- Holds a round sensor board at a set distance behind a wheel motor, so that it can read a magnet on the motor's shaft.
- Datum: motor axis, on the back of the motor's mount; distances run away from the motor.
- Magnet: 6 across, spinning, its face at 0.8. The board's face must be 2.8 beyond that, for the sensor chip and its air gap.
- Two M2.5 screws, 19 apart, pass through the board and the mount into the motor.
- Two more motor screws sit at right angles to them, 16 apart. Their heads are 5 across and 2.1 high.
- The motor runs up to 30 °C over a 30 °C room.
- Made 800 times a year, and fitted by students.

Height is what counts: 0.8 plus 2.8 makes 3.6 mm. Two loose tubes would do that, but they are easy to lose and awkward to hold while the board goes on. I join the two posts with a 1 mm thick strip and ring, so that it is one piece to place.

The ring has to pass between the magnet and the other two screw heads. Its 8 mm hole leaves 1 mm round the magnet. Its 10.4 mm outside leaves 0.3 mm to the heads, which begin 5.5 mm from the axis.

The posts are 5.4 mm across with 2.8 mm holes, so the screws clamp board, post and mount in one line.

It prints in PETG, which stays firm at the motor's temperature and doesn't disturb the magnet's field. It stands on its ring, posts up, and is printed solid because the posts are clamped.

CAD program (CadQuery, mm):

```python
"""Encoder spacer. Two posts on a ring that clears the magnet; origin on the motor axis, on the back of the mount.
z points to the motor, so the brief's distances run toward -z"""

import cadquery as cq

CLEAR_25 = 2.8
BASE_LONG = 19
MAGNET_D = 6
ENCODER_GAP = 3.6

ring = (
    cq.Sketch()
    .circle(5.2)
    .rect(BASE_LONG, 4)
    .circle(MAGNET_D / 2 + 1, mode="s")
    .clean()
)
posts = cq.Workplane("XY").rarray(BASE_LONG, 1, 2, 1).circle(2.7).extrude(-ENCODER_GAP)
holes = cq.Workplane("XY").rarray(BASE_LONG, 1, 2, 1).circle(CLEAR_25 / 2).extrude(-ENCODER_GAP)

spacer = cq.Workplane("XY").placeSketch(ring).extrude(-1).union(posts).cut(holes)

result = spacer
```
